We need the body of a two-pole permanent magnet motor. It holds two glued magnet arcs of 77.9 mm outside diameter, 105 mm long, and returns their flux, 2.25 mWb a pole. It also joins the front shield to the end bell.

Datum is the bell's front face. The shield's face is 155.5 mm ahead of it and has a spigot 78.92 mm in diameter and 3 mm long. The bell has a recess of 82 mm, 3.5 mm deep. In that recess a 2 mm pin, 39.8 mm from the axis, stands 2.5 mm out of the floor; it must fix the tube's angle. Seen from the front, the pin lies 15° clockwise from the middle of one magnet.

Two M5 bolts inside the tube clamp the stack. The brush guards behind are 97 mm across, so stay within that. The outside sees dust and air of 40 °C. Quantity: 10,000 a year.

Half of each pole's flux runs round each side of the tube, so the wall is sized magnetically. With 4 mm it carries 1.125 mWb / (4 × 155.5 mm) = 1.8 T if the flux spreads evenly over the tube's whole length. The magnets cover only 105 mm of it, and there alone it would be 2.7 T. Mild steel saturates at about 2 T, so the wall over the magnets carries some 0.84 mWb, and the other 0.29 mWb must go round through the 50.5 mm of tube beyond them, at 1.4 T. So the wall is saturated over the magnets, and that costs some flux. One more millimetre outside would add about 0.3 kg, so I accept 4 mm only if the first motor measures 2.25 mWb a pole; if it falls short, the tube must be 88 mm outside.

Drawn S235 tube, 86 mm outside and 78 mm inside, already has the section. It is sawn, turned at both ends, notched and painted. The magnets glue into the bore with 0.08 mm of play on the diameter.

The front end is bored to 79 mm for 3.5 mm and slips over the shield's spigot. The rear end is turned to an 81.92 mm spigot, 3 mm long, which enters the bell. Both are 0.5 mm short of bottoming, so the clamp load goes through the flat shoulders.

A notch 2.5 mm wide and deep in the rear spigot takes the pin.

The part in build123d (millimetres):

```python
"""Frame tube. z = 0 is the shoulder that the bell bears on."""

import math
from build123d import *

CUT = Mode.SUBTRACT
PLAY = 0.08
CASE_DEPTH = 63
JOINT_GAP = 0.5
COLLAR_END = -25
SPIGOT_L = 3
ADAPTER_X = -CASE_DEPTH - JOINT_GAP
EDGE = 0.4
TUBE_D = 86
TUBE_BORE = 78
BELL_X = -244
REGISTER_D, REGISTER_L, STEP_D = 79, 3.5, 82  # the tube's front bore and rear step
PIN_R = 39.8
PIN_ANGLE = -15
PIN_NOTCH = 2.5  # wide and deep, in the tube's rear spigot
TUBE_X = ADAPTER_X + COLLAR_END


def tan(degrees):
    return math.tan(math.radians(degrees))


def polar(r, angle, centre=(0, 0)):
    return centre[0] + r * math.cos(math.radians(angle)), centre[1] + r * math.sin(math.radians(angle))


PIN_AT = polar(PIN_R, PIN_ANGLE)


def rod(d, z0, z1, draft=0, mode=Mode.ADD):
    """A round from z0 to z1 at the current locations; with draft it narrows from d at z0."""
    length = abs(z1 - z0)
    with Locations(Location((0, 0, (z0 + z1) / 2), (0 if z1 > z0 else 180, 0, 0))):
        if draft:
            Cone(d / 2, d / 2 - length * tan(draft), length, mode=mode)
        else:
            Cylinder(d / 2, length, mode=mode)


def edges_at(part, z):
    return part.edges().filter_by(lambda e: all(abs((e @ t).Z - z) < 1e-4 for t in (0, 0.3, 0.6)))


length = TUBE_X - BELL_X
with BuildPart() as part:
    rod(TUBE_D, 0, length)
    rod(STEP_D - PLAY, 0, -SPIGOT_L)
    chamfer(edges_at(part, length) + edges_at(part, -SPIGOT_L) + edges_at(part, 0).sort_by(SortBy.RADIUS)[-1:], EDGE)
    Hole(TUBE_BORE / 2)
    rod(REGISTER_D, length, length - REGISTER_L, mode=CUT)
    with Locations(Location((*PIN_AT, -SPIGOT_L), PIN_ANGLE)):
        Box(TUBE_D - TUBE_BORE, PIN_NOTCH, 2 * PIN_NOTCH, mode=CUT)

result = part.part
```
